- Task: stiffen the bent steel angle that carries a monitor pole on a cabinet's side.
- Datum: the angle's outer corner; x out from the cabinet, z up, mm.
- Angle: 6 thick, level leg to x 122, upright leg down to z −62, inner bend radius 6. Two of these parts are welded into it, 51 either side of its middle.
- The pole's flange sits on top with its middle at x 65; its nearest screws are at x 42.
- Load: 77 N m outward on the whole bracket, from the monitors' weight and a 100 N pull at the pole's top. Each piece takes half.
- Indoors, painted; corners within reach of hands.
- 200 a year.

Without help, the angle's single bend would take all of the 77 N m. A flat triangular plate across the corner turns that into tension and pressure along its edges. It is laser-cut from 6 mm S235, the same thickness as the angle, which suits the welds.

The full moment is reached at the flange's inner screws, x 42. The rib is 38 mm deep there, so its section modulus is 6 × 38² / 6 = 1,444 mm³. Half the load, 38.5 N m, gives 27 MPa even without counting the angle.

It ends at x 110 and z −56, short of the angle's edges, which leaves room for the weld to run round. Its outer and lower tips are cut blunt, 8.4 mm wide. The inner corner is cut off at 45° and clears the bend by about 3 mm, so the rib seats on both flat faces.

The part in CadQuery (millimetres):

```python
"""Pole rib. From the angle's outer corner, x runs out from the cabinet and y up (the brief's z); z runs through the thickness."""

import cadquery as cq

POLE_BRACKET_T = 6
POLE_BRACKET_OUT = 122
POLE_BRACKET_DROP = 62

t = POLE_BRACKET_T
rib = (
    cq.Workplane("XY")
    .polyline([
        (t, -2.4 * t),
        (t, 6 - POLE_BRACKET_DROP),
        (2.4 * t, 6 - POLE_BRACKET_DROP),
        (POLE_BRACKET_OUT - 12, -2.4 * t),
        (POLE_BRACKET_OUT - 12, -t),
        (2.4 * t, -t),
    ])
    .close()
    .extrude(t)
)

result = rib
```
